The fixed end of a small drag chain needs a seat on the flank of a robot's mast; 120 a year. Measured from the mast's front pair of screw holes, two M4 threads 14 mm apart one above the other, the chain's end link must bear on a face 33 mm further back that looks backward. The link is 28 mm high and 27 wide, with its middle 16.5 mm out from the flank, and has two countersunk M3 holes 14 mm apart. The chain's other leg runs 61 mm in front of that face, and its bend passes overhead. Chain and cables pull with about 10 N.

Two faces at a right angle, one on the mast and one for the link, make a simple L. At 10 N thin sheet is enough: even pulled square to the leg at 16.5 mm, a strip 28 × 1.52 mm sees about 15 MPa. So it is laser-cut from 1.52 mm aluminium and bent once.

The foot lies on the mast's flank and runs from 7 mm ahead of the screws back to the link's face, 40 mm in all. It stays between the chain's two legs, well clear of the moving one. The other leg stands out 25.5 mm, past the link's screws. The height equals the link's 28 mm.

Such sheet is too thin for M3 threads, so the leg has 4.2 mm holes for self-clinching nuts. The link can then be screwed on from its open side.

The part in build123d (millimetres):

```python
"""Chain bracket. It stands between the chain's legs, under its bend.

x runs backward from the mast's screw holes, the mast's flank is at y = -50, and z = 0 lies midway between the two holes.
"""

from build123d import *

RIGHT = 1
UP = (0, 0, 1)
BACK = (1, 0, 0)
CLEAR = {2.5: 2.9, 3: 3.4, 4: 4.5, 5: 5.5, 6: 6.6, 8: 9.0}
CLINCH_HOLE = {3: 4.2, 4: 5.4}
THIN = 1.52
SPINE_FRONT = -12
SPINE_HALF = 50
RIB_XS = (0, 44)
BLOCK_HEIGHT = 28
CARRIAGE_BACK = SPINE_FRONT - BLOCK_HEIGHT
CARRIAGE_THICK = 8
CARRIAGE_FACE = CARRIAGE_BACK - CARRIAGE_THICK
CHAIN_Y = -66.5
CHAIN_RADIUS = 38
CHAIN_END = (15, 27, 28)
CHAIN_BOLT_PITCH = 14
CHAIN_EAR = 5
CHAIN_FRONT = CARRIAGE_FACE + CHAIN_EAR
CHAIN_XS = (CHAIN_FRONT + CHAIN_END[0] / 2, CHAIN_FRONT + CHAIN_END[0] / 2 + 2 * CHAIN_RADIUS)
HANGING = (Align.CENTER, Align.CENTER, Align.MAX)


def outward(side):
    return (0, side, 0)


def plane(origin, z=UP, x=None):
    """A plane at origin that faces z. Its x is the product's x, or its y where it faces along x."""
    z = Vector(z).normalized()
    x = Vector(x or ((0, 1, 0) if abs(z.X) > 0.99 else (1, 0, 0)))
    return Plane(origin, x_dir=x - z * x.dot(z), z_dir=z)


def at(origin, z=UP, x=None):
    return plane(origin, z, x).location


def outline(corners):
    """A sketch through corners (x, y) or (x, y, radius)."""
    with BuildSketch() as sketch:
        points = [c[:2] for c in corners]
        turning = sum(a[0] * b[1] - b[0] * a[1] for a, b in zip(points, points[1:] + points[:1]))
        Polygon(*(points if turning > 0 else points[::-1]), align=None)
        for x, y, radius in (c for c in corners if len(c) > 2 and c[2] > 0):
            fillet(sketch.vertices().sort_by_distance((x, y, 0))[0], radius)
    return sketch.sketch


def folded(path, thickness, radius=None):
    """The section of a sheet that is bent along this middle line; the inside radius is one thickness unless given."""
    points, radius = [Vector(p) for p in path], radius or thickness
    runs = [(b - a).normalized() for a, b in zip(points, points[1:])]
    faces = {1: [], -1: []}
    for point, a, b in zip(points, runs[:1] + runs, runs + runs[-1:]):
        mitre, turn = Vector(-a.Y - b.Y, a.X + b.X) * (thickness / 2 / (1 + a.dot(b))), a.cross(b).Z
        for hand, face in faces.items():
            corner = point + mitre * hand
            face.append((corner.X, corner.Y, 0 if abs(turn) < 1e-6 else radius + (0 if turn * hand > 0 else thickness)))
    return outline(faces[1] + faces[-1][::-1])


def drill(points, diameter, depth, way=UP):
    """Holes from points on a face that looks along way."""
    with Locations(*[at(p, way) for p in points]):
        Cylinder(diameter / 2, depth, align=HANGING, mode=Mode.SUBTRACT)


def chain_bolts(z):
    return [z + k * CHAIN_BOLT_PITCH / 2 for k in (-1, 1)]


CHAIN_SEAT = CHAIN_XS[1] - CHAIN_END[0] / 2

leg, foot = CHAIN_SEAT - THIN / 2, -SPINE_HALF - THIN / 2
with BuildPart() as part:
    extrude(folded([(leg, CHAIN_Y - 9), (leg, foot), (RIB_XS[0] - 7, foot)], THIN), amount=CHAIN_END[2] / 2, both=True)
    drill([(CHAIN_SEAT, CHAIN_Y, z) for z in chain_bolts(0)], CLINCH_HOLE[3], THIN, BACK)
    drill([(RIB_XS[0], -SPINE_HALF, z) for z in chain_bolts(0)], CLEAR[4], THIN, outward(RIGHT))

result = part.part
```
